A 5-inch quadcopter lands on concrete, and its 2.5 mm carbon floor plate needs a replaceable skid under the nose. From the frame's centre, with y towards the tail, two M3 countersunk screws (90 degree head, 6 mm across, 1.7 mm high) come up from below at (±15.5, -69.5) and hold the skid to the plate.

The plate's front edge lies at y = -82.5 on the centre line and reaches -83.5 near x = ±9. The skid should meet obstacles before that edge does. Two openings in the plate, one on each side between x = 1.5 and 9.5 and y = -79 and -68.5, should stay open.

Further back, screw heads hang 1.65 mm below the plate and must not touch flat ground. The tail stands on a skid of its own, 2 mm thick. The aircraft weighs 750 g. Annual need: 5,000.

Thickness comes from the hanging heads: 2 mm keeps them 0.35 mm off the ground. I rout the skid from carbon-epoxy plate, which is light and stiff at that thickness.

It reaches about 1.4 mm ahead of the floor plate on the centre line and 2.3 mm at its two front points, so it takes the scrapes. Its two windows repeat the openings above.

The countersinks are the tight spot. A 3.2 mm hole under a 6.4 mm cone would leave only 0.4 mm of straight wall. I open the hole to 3.8 mm, so the cone is 1.3 mm deep and 0.7 mm of plate stays under it. The cone centres the screw anyway. The heads end flush with the wearing face, so concrete will mark them in time. All outline edges get a 0.2 mm chamfer.

CAD program (build123d, mm):

```python
"""Nose bumper."""

import math
from build123d import *

BUMPER_T = 2
PLATE_CHAMFER = 0.2
CORNER_R = 0.9  # least inside radius of the thin plates' windows
M3 = 3
FLAT_HEAD_H = 1.7
COUNTERSINK_D = M3 + 2 * FLAT_HEAD_H  # at 1 N m a head spreads the narrowest ear to 65 MPa, 200 at the bore
BUMPER_HOLE = 3.8  # leaves a third of the bumper under its countersink
NOSE_SCREW = (15.5, -69.5)
NOSE_WINDOW = [(1.5, -79, CORNER_R), (5.5, -78.5, 2), (9.5, -68.5, CORNER_R), (1.5, -70.5, CORNER_R)]
NOSE_BUMPER = [(0, -84.5, 12), (6.5, -82.5, 1.2), (9, -86.5, 1.8), (17.5, -81, 16), (20.5, -66.5, 1.8), (15, -63, 2),
               (10.5, -64, 5), (0, -68, 3)]


def flip(corners, x=-1, y=1):
    """The corners mirrored across the frame (x) or along it (y), in reverse order."""
    return [(x * u, y * v, r) for u, v, r in reversed(corners)]


def whole(half):
    """A half outline closed with its mirror image across the frame."""
    return half + flip([corner for corner in half if corner[0]])


def both_sides(*places):
    return [(side * x, y) for x, y in places for side in (1, -1)]


def inverted(places, z):
    return [Location((x, y, z), (180, 0, 0)) for x, y in places]


def profile(corners):
    """The face inside the corners, each rounded with its radius."""
    points = [Vector(x, y) for x, y, _ in corners]
    arcs = []
    for k, (point, (_, _, radius)) in enumerate(zip(points, corners)):
        back, on = ((points[(k + step) % len(points)] - point).normalized() for step in (-1, 1))
        half = math.radians(back.get_angle(on)) / 2
        reach = radius / math.tan(half)
        crown = point + (back + on).normalized() * (radius / math.sin(half) - radius) if radius else point
        arcs.append((point + back * reach, crown, point + on * reach))
    edges = []
    for (start, crown, end), (following, _, _) in zip(arcs, arcs[1:] + arcs[:1]):
        if start != end:
            edges.append(Edge.make_three_point_arc(start, crown, end))
        edges.append(Edge.make_line(end, following))
    face = Face(Wire(edges))
    return face if face.normal_at().Z > 0 else -face


def pair(corners):
    """A window and its twin on the other side."""
    return [corners, flip(corners)]


def windows(*outlines):
    return [profile(corners) for corners in outlines]


def all_edges(part):
    """The edges of a plate's outline and windows, on both faces."""
    faces = part.faces().sort_by(Axis.Z)
    return faces[0].edges() + faces[-1].edges()


def nose_bumper_sketch():
    with BuildSketch() as sketch:
        add(profile(whole(NOSE_BUMPER)))
        add(windows(*pair(NOSE_WINDOW)), mode=Mode.SUBTRACT)
    return sketch.sketch


sketch = nose_bumper_sketch()
screw = NOSE_SCREW

with BuildPart() as plate:
    extrude(sketch, BUMPER_T)
    chamfer(all_edges(plate), PLATE_CHAMFER)
    with Locations(*inverted(both_sides(screw), 0)):
        CounterSinkHole(BUMPER_HOLE / 2, COUNTERSINK_D / 2, counter_sink_angle=90)

result = plate.part
```
